The moving jaw of a robot's gripper slides on a rail, and this piece ties its parts to the two rail carriages. Taking the first carriage's centre as zero, with u across the rail and v along it, the carriages stand at v = 0 and 95, each with four M5 threads, 6 deep, at u = ±16 and ±18 along v. An upright plate, 10 mm thick, is joined to the carriage side at u = 50 to 60, v = -26 to 380; a channel-shaped jaw arm, 70 mm wide, hangs on the other side at v = 165, starting at u = -30. The jaw squeezes with 990 N along v, as far out as u = 570, while the cylinder pulls at u = 10, 218 mm above the carriages' mounting faces; the squeeze lies 32 mm below them. 1,500 a year, in an oily hall.

The squeeze acts up to 560 mm from the cylinder's line and tries to turn the plate with 990 x 0.56 = 554 N m. The carriages, 95 mm apart, answer with 5.8 kN each. So the plate has to be stiff in its own plane, and a flat one is. The cylinder also pulls 250 mm above the squeeze, which tilts the jaw with 990 x 0.25 = 248 N m, or 2.6 kN up at one carriage and down at the other. Between the upright plate and the nearest screws, 34 mm apart, that bends the plate with 88 N m. Over a carriage's 50 mm it makes 106 MPa, which S355 bears.

I cut it by laser from 10 mm S355, 94 mm wide and 414 mm long. It covers the mounting faces of both carriages and the whole foot of the upright plate, so that the weld can run along all of it, with 6 mm left outside for the seam. The jaw arm is welded on from the other side.

The thickness also suits the screws: M5 x 16 with a 1 mm washer leaves 5 mm in the 6 mm deep threads. The eight holes are 6 mm, which gives 1 mm of play to square the jaw to the rail. They are drilled, since the shop's laser doesn't cut holes that small in 10 mm plate. Zinc plating follows the welding.

Friction alone falls short of keeping the jaw square. Four M5 of class 12.9 press each carriage on with about 48 kN, the tilt takes 2.6 kN off one of them, and at a friction of 0.12 the rest holds 5.4 kN of the 5.8. The outermost screws lie 67 mm from the middle of the eight, so if the plate slips by the 0.5 mm round them, the jaw's far end moves by 570 x 0.5 / 67, or about 4 mm, and by up to 8 mm if the jaw was squared at one end of the play. So once the jaw is square and screwed down, the 0.5 mm gap round each screw is filled with steel-filled epoxy, which sets before the gripper goes to work. One at a time the screws come out, are coated below the washer, all but the last 5 mm, which stay clean for the carriage's blind thread, and are tightened again. Even with no help from friction each screw then bears on the epoxy with 1.45 kN over 5 x 10 mm, or 29 MPa, about half of what it stands.

CAD program (FreeCAD, mm):

```python
"""Carriage plate.

The first carriage's centre lies at x = 30, y = -245; x runs along u and y along v.
The carriages and the upright plate lie on the face at z = 10, the jaw arm on that at z = 0.
Once the jaw is square, the play round the eight screws is filled with steel-filled epoxy.
"""

import FreeCAD as App
import Part
from FreeCAD import Vector

RAIL_X = 30
CARRIAGES = (-245, -150)
RAM_Y = 70


def grid(across, high, at=(0, 0)):
    """The corners of a rectangle, anticlockwise."""
    return [(at[0] + i * across / 2, at[1] + j * high / 2) for i, j in ((-1, -1), (1, -1), (1, 1), (-1, 1))]


CARRIAGE_SCREWS = (36, 32)
SLIDE_X, ROD_LUG = 80, 47
SLIDE_SCREWS = [p for y in CARRIAGES for p in grid(*CARRIAGE_SCREWS[::-1], (RAIL_X, y))]
SLIDE_Y = (CARRIAGES[0] - 30, RAM_Y + ROD_LUG + 22)

thick = 10
x0, x1 = 2, SLIDE_X + 16
y0, y1 = SLIDE_Y

plate = Part.makeBox(x1 - x0, y1 - y0, thick, Vector(x0, y0, 0))
plate = plate.makeFillet(6, [e for e in plate.Edges if e.BoundBox.ZLength > thick / 2])
screws = [Part.makeCylinder(6 / 2, thick + 2, Vector(x, y, -1)) for x, y in SLIDE_SCREWS]

result = plate.cut(screws)
Part.show(result)
```
